Inside a mower's dry electronics box, an upright plastic tube surrounds each front caster's stem and is open to the wet below. This part closes the tube's top and lets a sensor see the stem: 60,000 a year. Datum is the tube's end face, 20.5 mm inside and 25.5 mm outside, with a screw boss 18 mm to either side of the axis. A coil spring, 12 mm across in 0.6 mm wire, pushes up against the part with 2.6 N and must stay centred. On the stem sits a magnet, 5 mm across, whose top comes to 1.5 mm below the datum. A circuit board, 15 mm wide with holes 36 mm apart, lies on top with a Hall switch over the axis. Splash water must not pass.

The switch has to sense the magnet through this part, so it must be non-magnetic and thin. A moulded plate of glass-filled polypropylene, 3 mm thick, does that and still spans the two screws stiffly.

The plate is a 27 mm disc with a bar 46 mm long, whose two holes share their screws with the board: one pair clamps both. A groove 1.15 mm deep in the underside takes an O-ring of 1.5 mm cord and squeezes it by 0.35 mm on the tube's end.

Two rings hang below. The outer one, 3 mm deep, drops into the tube and centres the cap. The inner one, 2 mm deep, fits inside the spring with 0.2 mm to spare all round. It is hollow, 7.6 mm wide, because the magnet's top rises half a millimetre into it.

The model, in FreeCAD:

```python
"""Tower cap. Shuts the tower, and carries the lift board."""

import math
import FreeCAD as App
import Part
from FreeCAD import Vector

LEAST_DRAFT = 0.6
SKIN = 3.0
CLEAR_D = 3.9
SIDES = (1, -1)
TOWER_R = 13
TOWER_PITCH = 36
TOWER_GROOVE_DEPTH = 1.15
DROP_SPRING_D = 12
DROP_SPRING_WIRE = 0.6


def slope(angle):
    return math.tan(math.radians(angle))


def oblong(x, y, length, width, r, z0, z1):
    box = Part.makeBox(length, width, z1 - z0, Vector(x - length / 2, y - width / 2, z0))
    upright = [e for e in box.Edges if e.BoundBox.ZLength > (z1 - z0) / 2]
    return box.makeFillet(r, upright)


def pin(x, y, z0, z1, d):
    return Part.makeCylinder(d / 2, z1 - z0, Vector(x, y, z0))


def ring(r0, r1, z0, z1):
    """A round wall that thins from z0 to z1."""
    lean = abs(z1 - z0) * slope(LEAST_DRAFT)
    points = [Vector(r0, 0, z0), Vector(r1, 0, z0), Vector(r1 - lean, 0, z1), Vector(r0 + lean, 0, z1)]
    profile = Part.Face(Part.makePolygon(points + points[:1]))
    return profile.revolve(Vector(0, 0, 0), Vector(0, 0, 1), 360)


cap = pin(0, 0, 0, SKIN, 2 * TOWER_R + 1)
cap = cap.fuse(oblong(0, 0, TOWER_PITCH + 10, 11, 4, 0, SKIN)).removeSplitter()
cap = cap.multiFuse([
    ring(TOWER_R - SKIN - 1.6, TOWER_R - SKIN + 0.1, 0.5, -3),
    ring(DROP_SPRING_D / 2 - 2.2, DROP_SPRING_D / 2 - DROP_SPRING_WIRE - 0.2, 0.5, -2),
]).removeSplitter()  # spigots for tower and spring
for s in SIDES:
    cap = cap.cut(pin(s * TOWER_PITCH / 2, 0, -1, 4, CLEAR_D))
cap = cap.cut(ring(10.3, 12.4, -0.01, TOWER_GROOVE_DEPTH))  # groove of the O-ring

result = cap
Part.show(result)
```
